Design the plate that closes the rear of a robot's base and carries its connections; 300 a year, IP54. From the centre of the opening (136 mm wide, 104 mm high), six M5 threads lie 76 mm to each side at heights −42, 0 and 42 mm, on a flat face about 170 × 130 mm. Outside, two connector sockets stand upright 44 mm to each side, each with a foot of 117 × 45 mm, a cut-out of 82 × 35 mm and four M4 screws on 103 × 32 mm. An M12 × 1 air fitting sits 42 mm below the centre. Inside, centred 8 mm above the middle of the opening, come a circuit board on four M3 standoffs, 56 mm apart in height and 42 mm across, and a battery with two M3 screws 74 mm apart in height. No screw hole for these may let water in.

Water decides the thickness. The M4 holes enter from outside and the M3 holes from inside, and all must be blind. Their tapping holes are 7.6 and 7.8 mm deep, so I use 9.53 mm steel plate, which leaves 1.7 mm behind them, less the drill's point. A 6 mm plate would be pierced.

The laser cuts the outline, 168 × 124 mm, and both socket openings. Drilling and tapping follow from both sides, then deburring and powder coat, with the threads masked.

The openings leave a web of 53 mm between them, which takes the standoffs and the battery. The standoff threads keep 4 mm to the openings. The plate screws stand far enough out that their heads clear the socket feet by about 5 mm. Of the drilled holes, only the six of 5.5 mm and the air fitting's thread go right through.

The model, in FreeCAD:

```python
"""Connector plate. The origin is the centre of the opening, on the plate's inner face; x points up, y across and z outward."""

import FreeCAD as App
import Part
from FreeCAD import Vector

THICK_PLATE = 9.53
PITCH = {3: 0.5, 4: 0.7, 5: 0.8, 6: 1, 8: 1.25, 10: 1.5, 12: 1.75}
CLEARANCE = {3: 3.4, 4: 4.5, 5: 5.5, 6: 6.6, 8: 9, 10: 11, 12: 13.5, 16: 18}
Z = Vector(0, 0, 1)


def grid(at, size):
    return [(at[0] + x * size[0] / 2, at[1] + y * size[1] / 2) for x in (-1, 1) for y in (-1, 1)]


def drilled(at, way, d, depth):
    return Part.makeCylinder(d / 2, depth + 1, at - way, way)


def tapped(at, way, d, depth, pitch=0):
    """Thread holes, each with its tapping hole going deeper."""
    lead = pitch or PITCH[d]
    core = round(d - lead + 0.001, 1)
    return [
        drilled(Vector(*p), way, d, depth).fuse(Part.makeCylinder(core / 2, depth + 2 * lead, Vector(*p), way))
        for p in at
    ]


def cleared(at, way, screw, depth):
    return [drilled(Vector(*p), way, CLEARANCE[screw], depth) for p in at]


def rounded_block(at, size, radius, bottom, height):
    """A block centred on `at`, with its upright edges rounded."""
    corner = Vector(at[0] - size[0] / 2, at[1] - size[1] / 2, bottom)
    block = Part.makeBox(size[0], size[1], height, corner)
    return block.makeFillet(radius, [e for e in block.Edges if e.BoundBox.ZLength > height / 2])


FITTING_THREAD = 12
SOCKET_HOLES = (103, 32)
SOCKET_CUTOUT = (82, 35)
SOCKET_Y = 44
SOCKETS_AT = [(0, SOCKET_Y), (0, -SOCKET_Y)]
BATTERY_AT = (8, 0)  # inside, between the two, with the board over it
REAR_SCREWS = [(x, y) for x in (-42, 0, 42) for y in (-76, 76)]
PLATE_SIZE = (124, 168, 6)
BOARD_HOLES = (42, 56)
BATTERY_SCREWS = 74
BATTERY_EARS = [(BATTERY_AT[0] + side * BATTERY_SCREWS / 2, BATTERY_AT[1]) for side in (-1, 1)]
STANDOFFS_AT = grid(BATTERY_AT, BOARD_HOLES[::-1])
SOCKET_THREADS = tapped([(*p, THICK_PLATE) for at in SOCKETS_AT for p in grid(at, SOCKET_HOLES)], -Z, 4, 6.2)  # these and the next are blind, so that none passes the gasket
INNER_THREADS = tapped([(*p, 0) for p in STANDOFFS_AT + BATTERY_EARS], Z, 3, 6.8)
PLATE_HOLES = cleared([(*p, THICK_PLATE) for p in REAR_SCREWS], -Z, 5, THICK_PLATE + 1)
AIR_INLET = tapped([(-42, 0, THICK_PLATE)], -Z, FITTING_THREAD, THICK_PLATE + 1, pitch=1)

plate = rounded_block((0, 0), PLATE_SIZE[:2], PLATE_SIZE[2], 0, THICK_PLATE)
cutouts = [rounded_block(at, SOCKET_CUTOUT, 2, -1, THICK_PLATE + 2) for at in SOCKETS_AT]

result = plate.cut(cutouts + SOCKET_THREADS + INNER_THREADS + PLATE_HOLES + AIR_INLET).removeSplitter()
Part.show(result)
```
